- Corner foot of a pallet gripper: it stands on the pallet's deck, and houses the drive and guides of a sliding hook. 120 a year.
- Datum: middle of the two hanger screws, at the underside. X points to the pallet's flank, Y to its end.
- Hanger above: two M8 at x = ±14.
- Hook drive: screw-in air cylinder M20 x 1.5, 85 long, along Y at x = 4, fed by a 4 hose through an M5 fitting from the inner side.
- Hook guides: two 16 pins, 26 either side of the cylinder, reaching 80 in; bushes 20 x 30.
- Deck feeler: M10 x 1, upright at x = 52.
- Pallet: flank at x = 73, end at y = 103. Side stop (M6 at y = ±40) and end guide (M6 at x = 53 and 67) stand 2 clear of it, screws 19 up.
- Load: 613 N at the hook, x = -102.

Everything that moves the hook lies in one plane, so the shoe can be a flat plate with deep holes from its end. Cylinder thread and bushes are both 20 in diameter; a thickness of 29 leaves 4.5 above and below them. The faces for side stop and end guide follow from the pallet: x = 75 and y = 105.

I mill it from 6061 plate, which is light at the end of a long rail. The seats of cylinder and bushes are cut in one set-up, because the pins jam if they aren't parallel.

The hook pulls off to one side, so the nearer pin carries 613 x 132 / 52 = 1.56 kN, or 3.2 MPa on its bush.

The cylinder's bore runs 95 deep, 10 beyond its end. The M5 port enters that space, and nearly 3 of metal remains to the counterbores of the hanger screws. These are sunk 9 into the underside, so that nothing touches the deck.

The model, in CadQuery:

```python
"""Shoe left."""

import math
import cadquery as cq

LEAD_IN = 0.5
SHOE_X, SHOE_L, SHOE_T = (-36, 75), 210, 29
PALLET_VALVE_X = 52
END_GUIDE_W = 30
JAW_X, JAW_PINS, JAW_PIN, JAW_BUSH = 4, 52, (16, 100), (20, 30)
YOKE_T = 20
CORE = {5: 4.2, 6: 5, 10: 9, 20: 18.5}

SHOE_SCREWS = [(-14, 0), (14, 0)]
CARTRIDGE_L, JAW_PORT_Y = 85, 13
SHOE_END, FLARE_SCREW_H, END_GUIDE_X = SHOE_L / 2, 19, SHOE_X[1] - END_GUIDE_W / 2
SIDE_STOP_SCREWS, END_GUIDE_SCREWS = (-40, 40), (-7, 7)
SHOE_BUSHES = [(JAW_X + s * JAW_PINS / 2, SHOE_T / 2) for s in (-1, 1)]
SHOE_STOP_TAPS = [(y, FLARE_SCREW_H) for y in SIDE_STOP_SCREWS]
SHOE_END_TAPS = [(END_GUIDE_X + x, FLARE_SCREW_H) for x in END_GUIDE_SCREWS]


def tapped(part, mouth, points, m, depth, run):
    """run: how deep the core drill goes."""
    part = part.copyWorkplane(mouth).pushPoints(points).circle(m / 2).cutBlind(depth)
    return part.copyWorkplane(mouth).pushPoints(points).circle(CORE[m] / 2).cutBlind(run)


def flat_shoe():
    return (
        cq.Workplane("XY", origin=(SHOE_X[0], -SHOE_END, 0))
        .box(SHOE_X[1] - SHOE_X[0], SHOE_L, SHOE_T, centered=False)
        .edges("|Z and <X and <Y").fillet(25)
        .edges("|Z and >X and <Y").fillet(5)
        .edges("|Z and >Y").fillet(2)
    )


def bush_bore():
    """A reamed bore from the end, with its lead-in and the cone that its drill leaves."""
    r, depth = JAW_BUSH[0] / 2, JAW_BUSH[1] + 2
    tip = r / 2
    bottom = depth + (r - 0.2 - tip) / math.tan(math.radians(140 / 2))
    return (
        cq.Workplane("XY")
        .polyline([
            (0, 0), (r + LEAD_IN, 0), (r, -LEAD_IN), (r, -depth),
            (r - 0.2, -depth), (tip, -bottom), (0, -bottom),
        ])
        .close()
        .revolve(360, (0, 0), (0, 1))
    )


def make_shoe_left():
    """X points to the pallet's side, Y to its end."""
    bottom = cq.Workplane("XY")
    top = cq.Workplane("XY", origin=(0, 0, SHOE_T))
    end = cq.Workplane("XZ", origin=(0, SHOE_END, 0))
    inside = cq.Workplane("YZ", origin=(SHOE_X[0], 0, 0))
    outside = cq.Workplane("YZ", origin=(SHOE_X[1], 0, 0))

    # M8 screws, counterbored from below
    shoe = flat_shoe().copyWorkplane(bottom).pushPoints(SHOE_SCREWS).circle(9 / 2).cutBlind(SHOE_T)
    shoe = shoe.copyWorkplane(bottom).pushPoints(SHOE_SCREWS).circle(15 / 2).cutBlind(9)

    # cartridge, bushes and guide pins
    shoe = tapped(shoe, end, [(JAW_X, SHOE_T / 2)], 20, 16, CARTRIDGE_L + 10)
    for x, z in SHOE_BUSHES:
        shoe = shoe.cut(bush_bore().translate((x, SHOE_END, z)))
    shoe = (
        shoe.copyWorkplane(end)
        .pushPoints(SHOE_BUSHES)
        .circle((JAW_PIN[0] + 0.5) / 2)
        .cutBlind(JAW_PIN[1] - YOKE_T + 3)
    )

    # pallet valve, port and the taps for the stops and the end guide
    shoe = tapped(shoe, top, [(PALLET_VALVE_X, 0)], 10, -15, -SHOE_T)
    shoe = tapped(shoe, inside, [(JAW_PORT_Y, SHOE_T / 2)], 5, 7, JAW_X - SHOE_X[0] - 8)
    shoe = tapped(shoe, outside, SHOE_STOP_TAPS, 6, -16, -19)
    return tapped(shoe, end, SHOE_END_TAPS, 6, 16, 19)


result = make_shoe_left()
```
